Large formed ABS covers, 3 mm thick, have to be held to horizontal metal plates inside a robot, with nothing visible outside. One small piece does this at eight places.

- Datum: the plate's upper face, where it meets the cover's inner face.
- The cover rises from there and leans 2 degrees toward the piece.
- A hole in the plate lies 16 mm from the cover. At six places it is 4.5 mm wide, in 4.76 mm steel, and is reached from below.
- At the other two places it is 7.5 mm wide. There a 7 mm screw head under the piece drops into it, so that a panel can be hooked in. The cover is in two parts there: a level seam, 0.8 mm wide, runs 16 mm above the plate, and the piece also joins the strip below it to the panel above. Nothing else holds the strip.
- The joint to the plate must survive repeated removal.
- Load: 100 N upward at the hole.
- The outer face of the cover must stay unmarked.
- 3,200 a year.

No screw may show, so the piece is bonded to the cover. ABS matches the cover and bonds well to it. At 3,200 a year a simple two-plate mould is worth having.

The shape is an angle bracket: a back 24 mm wide and 28 mm high, a foot 23 mm long and 2.4 mm thick, and two side ribs of 1.9 mm that tie them together. The back leans 2 degrees with the cover, so the glue line stays even. The 100 N at 16 mm from the cover peel at the bond with about 0.5 N/mm² at the six screwed places. At the two hooked places the panel alone must take them, on the upper 12 mm of the back: there it is nearly 3 N/mm². These two need a structural methacrylate adhesive over the whole back, not tape or contact glue.

Round the screw stands a boss of 10 mm, 7 mm high. Its hole takes a melted-in M4 brass insert, because a thread in ABS would wear with repeated removal. The hole runs in the mould's opening direction and tapers slightly, as the sides do at 0.75 degrees, so no slide is needed.

The model, in FreeCAD:

```python
"""Fixing block. Bonded inside a cover: its back, x = 0, leans with the wall."""

import math
import FreeCAD as App
import Part
from FreeCAD import Vector

LEAN = 2  # degrees: the cover leans toward the piece
BLOCK, BLOCK_HOLE, BLOCK_BOSS = (23, 24, 28), 16, (10, 7)


def tan(degrees):
    return math.tan(math.radians(degrees))


def taper(z):
    return z * tan(0.75)


def slab(x0, x1, z):
    """A side profile from the leaning back to x0 at the foot and x1 at height z, drawn out along y."""
    points = [(0, 0), (x0, 0), (x1, z), (z * tan(LEAN), z), (0, 0)]
    face = Part.Face(Part.makePolygon([Vector(x, -width, z) for x, z in points]))
    return face.extrude(Vector(0, 2 * width, 0))


def between(y, draft):
    """The space between two drafted sides, y from the middle at z = 0, drawn out along x."""
    z0, z1 = -1, high + 1
    y0, y1 = y + draft * taper(z0), y + draft * taper(z1)
    points = [(-y0, z0), (y0, z0), (y1, z1), (-y1, z1), (-y0, z0)]
    face = Part.Face(Part.makePolygon([Vector(-1, y, z) for y, z in points]))
    return face.extrude(Vector(length + 2, 0, 0))


def block_hole():
    return Part.makeCone(2.51, 2.45, BLOCK_BOSS[1], Vector(BLOCK_HOLE, 0, 0))  # an insert is melted in


length, width, high = BLOCK
half, rib = width / 2, 1.9
base = slab(length, length - 0.05, 2.4)
back = slab(3, 2.6, high)
ribs = slab(length - 1, 2.6, high - 4).cut(between(half - rib, 1))
block = base.multiFuse([back, ribs]).common(between(half, -1))

boss = Part.makeCone(BLOCK_BOSS[0] / 2, BLOCK_BOSS[0] / 2 - 0.12, BLOCK_BOSS[1], Vector(BLOCK_HOLE, 0, 0))
block = block.fuse(boss).cut(block_hole()).removeSplitter()

# the floor's edges along the back, the ribs and the boss
floor = [e for e in block.Edges
         if abs(e.CenterOfMass.z - 2.4) < 1e-4
         and e.CenterOfMass.x < length - 2
         and abs(e.CenterOfMass.y) < half - 1]
block = block.makeFillet(0.8, floor)

result = block
Part.show(result)
```
